This link joins a desktop robot's shoulder to its elbow, 150 mm above, and houses the crank and rod that drive the forearm; x runs along the shoulder's axis from the middle, and the turret's slot is 36 mm wide, with its floor 18 mm below that axis. On the right, a drive hub meets it at x = 14.5 mm with a 9 mm spigot, 5 mm long, and three M3 screws and a 3 mm dowel on a 7 mm radius; on the left, it rides on a bearing of 20 × 27 × 4 mm at x = −9 to −13, beside a crank of 11 mm hub radius whose axle ends in an 8 × 19 × 6 mm bearing at x = 2.5 to 8.5. The rod's eyes are 14.4 mm wide and move up to 21 mm behind the line between the two joints, the elbow has two flanged 4 × 9 × 4 mm bearings inside a 24 mm fork, peak loads are 3.4 N·m and 345 N along the link, and 1000 are made yearly. A plastic trim, 1.5 mm thick, covers each side up to 125 mm above the shoulder's axis; it lies on the link's side, with a rim and two lugs on its back in a pocket 24 mm wide and 5 mm deep, from 20 to 96 mm above that axis, and a 1.9 mm tapping screw from the front holds it, 11.7 mm from the middle and 76 mm up.

Crank and rod must enter from behind and swing out there, so the link is a channel open to the rear. I mill it from 6061 bar, which needs no casting die.

The channel is 15 mm wide inside. Its side walls are 3 mm thick and the front web 2.5 mm. From the hub to a point 125 mm up, the link widens to 29 mm and carries the trims. Their pockets in both sides thin the walls to 2 mm there. Even if only two strips of 2 × 24 mm are counted, 3.4 N·m bends them with about 9 MPa.

The left side with both bearing seats and the 9 mm pilot is bored in line, so the two hubs share one axis. The hub face is 5.5 mm thick and threaded right through.

At the elbow the web ends and leaves two 3 mm ears, 21 mm over all. With the bearings' flanges that makes 23 mm, which fits the fork. An open channel twists more easily than a tube, which is the price of access.

The model, in build123d:

```python
"""Upper arm."""

import functools
import math
from typing import NamedTuple
from build123d import *

PITCH = {2: 0.4, 2.5: 0.45, 3: 0.5, 4: 0.7}  # ISO metric coarse threads
DOWEL_PLAY = 0.03
PRESS = 0.02
FIT = 0.01


class Bore(NamedTuple):
    """A hole from its mouth inward: drill, ream, tap, flat (flat-bottomed) or seat (flat-bottomed, to a fit)."""
    d: float
    depth: float
    how: str = "drill"
    sink: float = 0  # diameter of a 90 degree countersink or lead-in
    seat: tuple = ()  # counterbore: diameter, depth
    blind: bool = False

    @property
    def pilot(self):
        """Diameter and depth of the drill that goes before a tap or reamer."""
        d, past = (self.d - PITCH[self.d], 3 * PITCH[self.d]) if self.how == "tap" else (self.d - 0.2, 0.7)
        return d, self.depth + past * self.blind


def tapped(m, depth, blind=True):
    return Bore(m, depth, "tap", blind=blind)


def pressed(d, depth, how="ream", blind=False, tight=PRESS):
    """Takes a bought pin, with a lead-in."""
    return Bore(d - tight, depth, how, d + 0.6, blind=blind)


bearing_seat = functools.partial(pressed, tight=FIT)


def polar(r, angle, centre=(0, 0)):
    return centre[0] + r * math.cos(math.radians(angle)), centre[1] + r * math.sin(math.radians(angle))


LINK = 150  # from the shoulder's axis to the elbow's
B684 = (4, 9, 4)
B698 = (8, 19, 6)
B6704 = (20, 27, 4)
HUB_LIP_D = 24.5
HUB_BOLT_R = 7
AXLE_D = 9
HUB_SCREWS = [polar(HUB_BOLT_R, a) for a in (0, 120, 240)]
HUB_DOWEL = polar(HUB_BOLT_R, 180)
ARM_HALF, ARM_CORE, ARM_PAD, ARM_ROOM, HUB_R, ARM_EDGE = 15.5, 10.5, 14.5, 7.5, 17, 1.5
ARM_WEB, ARM_WEB_END, HUB_WEB, HUB_WALL, NEST_X = -13, 134, -10, 2.5, -9  # the crank lies between the hub's wall and the bearing in its left side
TRIM_TIP = 119.5
TRIM_TIP_R = 5.5
TRIM_FLANK = 29
TRIM_SCREW_X = 11.7
TRIM_SCREW_Z = 76
TRIM_POCKET = (24, 20, 96)
TRIM_POCKET_X = 9.5
TRIM_SCREW_HOLE = Bore(2.2, 4, seat=(4, 1.6))
EYE_HOLE = functools.partial(bearing_seat, B684[1])
CRANK_HUB_R = 11
NEST_WALL, CRANK_NEST_TOP = NEST_X - 0.1, CRANK_HUB_R + 3.5
HUB_STEP = (14, 5)  # (y, z) of a step in the arm's hub, which the crank pin's head swings past


def band(*circles):
    """The face inside a band laid anticlockwise round circles (x, y, r); r < 0 is a hollow, r = 0 a sharp corner."""
    pairs = list(zip(circles, circles[1:] + circles[:1]))
    ways = [math.degrees(math.atan2(b[1] - a[1], b[0] - a[0]) - math.acos((a[2] - b[2]) / math.dist(a[:2], b[:2]))) for a, b in pairs]
    edges = []
    for (a, b), before, way in zip(pairs, ways[-1:] + ways, ways):
        sweep = (way - before) % 360 if a[2] > 0 else -((before - way) % 360)
        if a[2]:
            edges.append(Edge.make_three_point_arc(*(polar(a[2], before + f * sweep, a) for f in (0, 0.5, 1))))
        edges.append(Edge.make_line(polar(a[2], way, a), polar(b[2], way, b)))
    return Face(Wire(edges))


def rounded(*points):
    """A polygon, anticlockwise, through corners (x, y) or (x, y, fillet radius)."""
    circles = []
    for a, b, c in zip(points[-1:] + points[:-1], points, points[1:] + points[:1]):
        corner = Vector(*b[:2])
        u, v = (Vector(*a[:2]) - corner).normalized(), (Vector(*c[:2]) - corner).normalized()
        r = b[2] if len(b) > 2 else 0
        centre = corner + (u + v) * (r / abs(v.cross(u).Z)) if r else corner
        circles.append((centre.X, centre.Y, math.copysign(r, v.cross(u).Z)))
    return band(*circles)


def oblong(x0, x1, y0, y1, r=0):
    (x0, x1), (y0, y1) = sorted((x0, x1)), sorted((y0, y1))
    return rounded((x0, y0, r), (x1, y0, r), (x1, y1, r), (x0, y1, r))


def pad(plane, start, end, *faces, mode=Mode.ADD):
    """Extrudes faces that are sketched on a plane, from one distance along its normal to another."""
    for face in faces:
        extrude(plane.offset(start) * face, abs(end - start), dir=plane.z_dir * math.copysign(1, end - start), mode=mode)


cut = functools.partial(pad, mode=Mode.SUBTRACT)
SIDE = Plane.YZ
FRONT = Plane(origin=(0, 0, 0), x_dir=(1, 0, 0), z_dir=(0, -1, 0))


def spin(profile, place=Location(), mode=Mode.ADD):
    """Revolves a profile of (radius, z) about the z axis of a place."""
    face = place * Face(Wire.make_polygon([(r, 0, z) for r, z in profile]))
    revolve(face, Axis.Z.located(place), mode=mode)


def holes(plane, level, way, points, bore):
    """Holes whose mouths lie at a level along the plane's normal, going in along it (way 1) or against it (way -1)."""
    r = bore.d / 2
    wall = [(bore.seat[0] / 2, 0), (bore.seat[0] / 2, bore.seat[1]), (r, bore.seat[1])] if bore.seat else [(bore.sink / 2, 0), (r, bore.sink / 2 - r)] if bore.sink else [(r, 0)]
    wall += [(r, bore.depth)]
    if bore.blind:
        wall += [(bore.pilot[0] / 2, bore.depth), (bore.pilot[0] / 2, bore.pilot[1])]
    for point in points:
        spin([(0, 0), *wall, (0, wall[-1][1])], on(plane, level, way, point), Mode.SUBTRACT)


def on(plane, level, way, point=(0, 0)):
    """The place at a point of a plane and a level along its normal, with z along (1) or against (-1) that normal."""
    return Plane(plane.from_local_coords((point[0], point[1], level)), plane.x_dir, plane.z_dir * way).location


def rim_at(part, axis, level):
    """The outer edges of the flat faces that lie at a level along an axis."""
    faces = [f for f in part.faces().filter_by(axis) if abs(f.center().dot(axis.direction) - level) < 1e-4]
    return [e for f in faces for e in f.outer_wire().edges()]


def arm_side():
    return band((0, 0, HUB_R), (ARM_HALF + 20, 12, -20), (ARM_HALF - 10, 108, 10), (19, 131, -10), (0, LINK, 9), (10 - ARM_HALF, 133, 10), (-ARM_HALF - 20, 12, -20))


def arm_point(more):
    """The pointed pad that carries the trim."""
    r, (dy, dz) = TRIM_TIP_R + more, polar(62, TRIM_FLANK - 90)
    return band((0, TRIM_TIP, r), (-dy, TRIM_TIP + dz, r), (-dy, -2 * HUB_R, r), (dy, -2 * HUB_R, r), (dy, TRIM_TIP + dz, r))


ARM_SEAT, CRANK_NEST = bearing_seat(B6704[1], ARM_PAD + NEST_X, "seat"), Bore(HUB_LIP_D, ARM_PAD + HUB_WALL, "flat")
AXLE_BEARING_SEAT, AXLE_RELIEF = bearing_seat(B698[1], B698[2], "seat"), Bore(B698[1] - 1.5, B698[2] + 0.5, "flat")


def hub_face(x, way, thick, pilot):
    """Where a wheel's hub is screwed on."""
    holes(SIDE, x, way, [(0, 0)], Bore(pilot, thick, "ream", sink=pilot + 0.6))
    holes(SIDE, x, way, [HUB_DOWEL], Bore(3 + DOWEL_PLAY, thick, "ream", sink=3.6))
    holes(SIDE, x, way, HUB_SCREWS, tapped(3, thick, False))


width, start, end = TRIM_POCKET
with BuildPart() as pads:
    pad(SIDE, -ARM_PAD, ARM_PAD, arm_side())
    fillet(rim_at(pads, Axis.X, ARM_PAD) + rim_at(pads, Axis.X, -ARM_PAD), ARM_EDGE)
    loft([SIDE.offset(x) * arm_point(more) for x, more in ((-ARM_PAD, 0), (-ARM_CORE, ARM_PAD - ARM_CORE), (ARM_CORE, ARM_PAD - ARM_CORE), (ARM_PAD, 0))], ruled=True, mode=Mode.INTERSECT)
with BuildPart() as part:
    pad(SIDE, -ARM_CORE, ARM_CORE, arm_side())
    add(pads.part)
    # The channel for the crank and the drive rod is open to the rear
    cut(FRONT, -HUB_R, -ARM_WEB, oblong(-ARM_ROOM, ARM_ROOM, 10, 2 * LINK, 3.2))
    cut(FRONT, -HUB_R, -HUB_STEP[0], oblong(-ARM_ROOM, ARM_ROOM, HUB_STEP[1], 2 * LINK, 3.2))
    cut(FRONT, -HUB_R, -HUB_WEB, oblong(-ARM_ROOM, HUB_WALL, -12.5, 24, 3.2))
    cut(FRONT, -HUB_R, 0, oblong(NEST_WALL, HUB_WALL, -2 * HUB_R, CRANK_NEST_TOP, 3.2))  # the crank slides into its nest here
    cut(FRONT, -HUB_R, HUB_R, oblong(-ARM_ROOM, ARM_ROOM, ARM_WEB_END, 2 * LINK, 3.2))
    for s in (1, -1):
        cut(SIDE, s * ARM_PAD, s * TRIM_POCKET_X, oblong(-width / 2, width / 2, start, end, 5))
        holes(SIDE, s * ARM_CORE, -s, [(0, LINK)], EYE_HOLE(ARM_CORE - ARM_ROOM))
        holes(FRONT, ARM_HALF, -1, [(s * TRIM_SCREW_X, TRIM_SCREW_Z)], TRIM_SCREW_HOLE)
    holes(SIDE, -ARM_PAD, 1, [(0, 0)], ARM_SEAT)
    holes(SIDE, -ARM_PAD, 1, [(0, 0)], CRANK_NEST)
    holes(SIDE, HUB_WALL, 1, [(0, 0)], AXLE_BEARING_SEAT)
    holes(SIDE, HUB_WALL, 1, [(0, 0)], AXLE_RELIEF)
    hub_face(ARM_PAD, -1, ARM_PAD - HUB_WALL - AXLE_RELIEF.depth, AXLE_D)

result = part.part
```
